We need the rear seal between a vehicle inlet and its charging cable. It keeps the crimps dry (IP67) and lets the cable bend away behind the body panel.

The inlet ends in a round seat, 65 mm in diameter and 19 long, rising from a shoulder that serves as datum. Near its rear end is a bead 0.6 mm high. A worm-drive clamp for 46 to 70 mm, 12 mm wide, goes round the seat. Parts inside reach 22.5 mm behind the datum, out to radius 22.5. You have 124 mm behind the datum before the vehicle's own structure.

Buyers use cables with a round jacket, some 22 to 25 mm, others 26 to 30. We want to stock one piece for both. Outdoor use, from -30 to +50 °C.

One piece for two ranges of cable means that the installer trims it. The end lip has 21.2 mm bore and grips jackets from 22 mm. Cut off along the top of a moulded ridge, the boot is left with a 25 mm lip for the larger ones.

EPDM stands weather and cold. It is pressed in a two-part mould round a core and stripped off with air, so the folds are round, with an even wall of 1.8 mm.

Six folds, shrinking towards the cable, let it bend. The whole is 108.5 mm long.

The cuff is moulded 64.3 mm inside, so it is stretched on the 65 mm seat before the clamp closes. The clamp presses it in front of the bead, which resists its sliding off. A thicker hem at the shoulder keeps the band from slipping forward.

The part in build123d (millimetres):

```python
"""Boot. The datum shoulder is at z = 41.5, and the cable leaves toward +z."""

from build123d import *

ROOT_R = 0.6
SHOULDER_Z = 41.5
SEAM = 0.2
SEAT_D = 65
BOOT_WALL, BOOT_TOP, CUFF_D, CUFF_GRIP, HEM_D = 1.8, 150, 68.8, 0.35, 70.4
FOLDS = [(35.7, 61.5)] + [(31.7 - 2.7 * i, 71.5 + 10 * i) for i in range(5)]
FOLD_BAND, FOLD_TUCK, FOLD_R = 5, (2.8, 1.8), 3
STEP_D, STEP_Z, RIDGE_D, RIDGE_Z, NECK_D, NECK_BORE = 31, 118, 33.6, 132.5, 26, 21.2
LIP_D = 22.6
LIP_H = 2.4
BAND_W = 12
BAND_Z = 45

crests = [(r, z + side * FOLD_BAND / 2) for r, z in FOLDS for side in (-1, 1)]
valleys = [(r - FOLD_TUCK[0], z - FOLD_BAND / 2 - FOLD_TUCK[1]) for r, z in FOLDS[1:]]
valleys += [(CUFF_D / 2, BAND_Z + BAND_W + 0.3), (STEP_D / 2, STEP_Z)]
neck = [(STEP_D / 2, RIDGE_Z), (NECK_D / 2, RIDGE_Z + 3), (NECK_D / 2, BOOT_TOP - LIP_H), (LIP_D / 2, BOOT_TOP)]
with BuildPart() as boot:
    with BuildSketch(Plane.XZ) as section:
        side = sorted(crests + valleys + neck, key=lambda point: point[1])
        Polygon((0, SHOULDER_Z), (CUFF_D / 2, SHOULDER_Z), *side, (0, BOOT_TOP), align=None)
        for points, radius in ((crests + neck[2:3], FOLD_R), (valleys + neck[3:], ROOT_R)):
            fillet([section.vertices().sort_by_distance(point)[0] for point in points], radius)
        add(offset(amount=-BOOT_WALL, mode=Mode.PRIVATE), mode=Mode.SUBTRACT)
        Rectangle(NECK_BORE / 2, BOOT_TOP, align=Align.MIN, mode=Mode.SUBTRACT)
        Rectangle(CUFF_D / 2 - BOOT_WALL, BAND_Z, align=Align.MIN, mode=Mode.SUBTRACT)
        with Locations((SEAT_D / 2 - CUFF_GRIP, SHOULDER_Z)):  # the cuff is stretched on its seat
            Rectangle(BOOT_WALL, BAND_Z + BAND_W - SHOULDER_Z, align=Align.MIN)
        with Locations((HEM_D / 2, SHOULDER_Z)):  # hem below the clamp
            RectangleRounded(2.5, BAND_Z - SHOULDER_Z, 0.7, align=(Align.MAX, Align.MIN))
        Polygon((STEP_D / 2 - 1, RIDGE_Z - 1), (RIDGE_D / 2, RIDGE_Z - 1), (RIDGE_D / 2, RIDGE_Z + 0.8), neck[1], align=None)
        fillet([v for v in section.vertices() if abs(v.X - RIDGE_D / 2) < 0.01 and v.Y > STEP_Z], 0.7)
    revolve()
    for angle in (90, 270):  # seams over the folds
        with BuildSketch(Plane.XZ.rotated((0, 0, angle))):
            with Locations((SEAM, 0)):
                add(section.sketch_local)
            with Locations((0, FOLDS[0][1])):
                Rectangle(CUFF_D, STEP_Z - FOLDS[0][1], align=Align.MIN, mode=Mode.INTERSECT)
        extrude(amount=SEAM, both=True)

result = boot.part
```
